- Front of a robot's head. It surrounds a depth camera and carries a dark window and a metal trim, both glued on.
- Datum: the head's middle plane, the tilt axis (y = 0) and the floor; the front is −y.
- Camera: upright, 90 x 25 mm with round ends, centre z 1039, front at y −65.5. It hangs on a frame, not on this part.
- The frame's face at y −40.5 has M3 clearance holes at x ±22, z 1076 and 1022, screwed from behind.
- The rear shell meets this part at y −25, where the head is 144 wide. Its M3 screws come from behind at (±50, 1050) and (±24, 1102).
- The neck, 40 wide, enters from below; the head tilts by 30° either way.
- Ten a year, in plain sight.

The face carries the finest detail of the head, so I print it in resin and paint it. The sides are 2.5 mm thick, but the front is 8, because everything is sunk into it.

The window's pocket is 4 mm deep and leaves a ledge of 4 mm to glue on. A slot of 91 x 26 goes right through for the camera, with 0.5 mm all round, so the camera's nose stands inside the front wall. A decorative groove 5 mm deep runs round the window, with two ribs across it at the chin.

Eight bosses, 9 mm across, end at the frame's face and at the seam. Resin doesn't melt, so their M3 inserts are bonded into holes with 0.1 mm of play. All screws come from behind, and the face shows none. The opening below is 46 mm wide, which leaves the neck 3 mm at each side, and it is long from front to back for the tilt.

The model, in build123d:

```python
"""Face shell."""

import math
from functools import cache
from itertools import combinations
from build123d import *

BOND_GAP = 0.1
INSERT_LEN = {3: 4, 4: 6}
FACE_Y, HEAD_SEAM, FACE_T = -70, -25, 8
HEAD_CORNERS = ((41, FACE_Y, 1116), (65, FACE_Y, 1056), (42, FACE_Y, 948), (46, -40, 1120), (72, -40, 1058), (53, -40, 944), (26, -52, 932),
                (46, 25, 1120), (72, 25, 1058), (53, 25, 952), (26, 10, 935), (30, 72, 1096), (46, 72, 1056), (32, 68, 985))
FACE_GROOVE = (((38, 1112), (60, 1055), (37, 957)), ((36, 1103), (53, 1054), (33, 967)))
CHIN_RIBS = (23, 9, 1)  # across the groove under the window: x, width, depth behind the face
WINDOW = ((29, 1092), (37, 1054), (23, 987))
WINDOW_SINK = 4
CAMERA = (25, 25, 90)
CAMERA_Z = 1039
HEAD_FRAME_Y = -40.5
FACE_SCREWS = ((22, 1076), (22, 1022))
SKULL_SCREWS = ((50, 1050), (24, 1102))
THROAT = (23, 60)  # half sizes of the opening for the neck
ALONG_Y = Rot(-90, 0, 0)
CUT, KEEP = Mode.SUBTRACT, Mode.INTERSECT


def polygon(points, plane=Plane.XY):
    turn = sum(a[0] * b[1] - a[1] * b[0] for a, b in zip(points, [*points[1:], points[0]]))
    with BuildSketch(plane) as sketch:
        Polygon(*(points if turn > 0 else points[::-1]), align=None)
    return sketch.sketch


def both_sides(half):
    """A symmetric outline from its right half."""
    return [*half, *((-x, z) for x, z in half[::-1] if x)]


def front_at(y):
    """The plane at that depth, with x to the right and z up; it looks toward -y."""
    return Plane.XZ.offset(-y)


def half_section(contour):
    """The sketch of a turned piece from its (radius, z) corners; a third number is the radius of an arc to that corner."""
    with BuildSketch(Plane.XZ) as sketch:
        with BuildLine():
            for a, b in zip(contour, [*contour[1:], contour[0]]):
                RadiusArc(a[:2], b[:2], b[2]) if len(b) > 2 else Line(a[:2], b[:2])
        make_face()
    return sketch.sketch


@cache
def spun(*contour):
    with BuildPart() as body:
        revolve(half_section(contour), Axis.Z)
    return body.part


def peg(d, z0, z1):
    return spun((0, z0), (d / 2, z0), (d / 2, z1), (0, z1))


def slab(x, y, z):
    """A box between two values on each axis."""
    x, y, z = sorted(x), sorted(y), sorted(z)
    return Solid.make_box(x[1] - x[0], y[1] - y[0], z[1] - z[0], Plane((x[0], y[0], z[0])))


def insert_holes(places, m, spare=3, play=0.0):
    add([at * peg(m + 1 + play, -INSERT_LEN[m] - spare, 0) for at in places], mode=CUT)


def bosses(places, r, length, within):
    """Bosses that end at the places and run along their -z into the wall."""
    for at in places:
        add((at * peg(2 * r, -length, 0)) & within)


@cache
def facets(corners):
    """The planes of the convex body that has these corners, as (outward normal, distance)."""
    planes = {}
    for a, b, c in combinations(corners, 3):
        u, v = [q - p for p, q in zip(a, b)], [q - p for p, q in zip(a, c)]
        n = (u[1] * v[2] - u[2] * v[1], u[2] * v[0] - u[0] * v[2], u[0] * v[1] - u[1] * v[0])
        if size := math.hypot(*n):
            heights = [sum(i * (q - p) for i, p, q in zip(n, a, corner)) / size for corner in corners]
            if way := 1 if max(heights) < 1e-6 else -1 if min(heights) > -1e-6 else 0:
                normal = tuple(way * i / size for i in n)
                planes[tuple(round(i, 5) for i in normal)] = (normal, sum(i * p for i, p in zip(normal, a)))
    return list(planes.values())


@cache
def faceted(corners, mirrors, wall=0.0):
    """The convex body through the corners and their mirror images in x and y, with every facet moved in by wall."""
    every = tuple(sorted({(i * x, j * y, z) for x, y, z in corners for i in ((1, -1) if "x" in mirrors else (1,)) for j in ((1, -1) if "y" in mirrors else (1,))}))
    with BuildPart() as body:
        add(slab(*((min(axis) - 5, max(axis) + 5) for axis in zip(*every))))
        for normal, distance in facets(every):
            split(bisect_by=Plane(Vector(normal) * (distance - wall), z_dir=normal), keep=Keep.BOTTOM)
    return body.part


def on_web(spots, y, way, sides=(1, -1)):
    return [Pos(side * x, y, z) * way for side in sides for x, z in spots]


def head_shell(y0, y1):
    with BuildPart() as room:
        add(faceted(HEAD_CORNERS, "x", 2.5))
        add(slab((-100, 100), (-100, FACE_Y + FACE_T), (900, 1200)), mode=CUT)
    with BuildPart() as shell:
        add(faceted(HEAD_CORNERS, "x"))
        add(room.part, mode=CUT)
        with BuildSketch(Plane.XY.offset(900)):
            with Locations((0, 2)):
                RectangleRounded(2 * THROAT[0], 2 * THROAT[1], 12)
        extrude(amount=75, mode=CUT)
        add(slab((-100, 100), (y0, y1), (900, 1200)), mode=KEEP)
    return shell.part


seats, backs = on_web(FACE_SCREWS, HEAD_FRAME_Y, ALONG_Y), on_web(SKULL_SCREWS, HEAD_SEAM, ALONG_Y)
with BuildPart() as face:
    add(head_shell(-100, HEAD_SEAM))
    for places in (seats, backs):
        bosses(places, 4.5, places[0].position.Y - FACE_Y - FACE_T + 1, faceted(HEAD_CORNERS, "x", 1))
    extrude(polygon(both_sides(FACE_GROOVE[0]), front_at(FACE_Y)) - polygon(both_sides(FACE_GROOVE[1]), front_at(FACE_Y)), -5, mode=CUT)
    x, wide, sunk = CHIN_RIBS
    add([slab((side * x - wide / 2, side * x + wide / 2), (FACE_Y + sunk, FACE_Y + FACE_T - 1), (FACE_GROOVE[0][2][1], FACE_GROOVE[1][2][1])) for side in (1, -1)])
    extrude(polygon(both_sides(WINDOW), front_at(FACE_Y)), -WINDOW_SINK, mode=CUT)
    with BuildSketch(front_at(FACE_Y)):
        with Locations((0, CAMERA_Z)):
            SlotOverall(CAMERA[2] + 1, CAMERA[0] + 1, rotation=90)
    extrude(amount=-FACE_T, mode=CUT)
    insert_holes(seats + backs, 3, play=BOND_GAP)

result = face.part
```
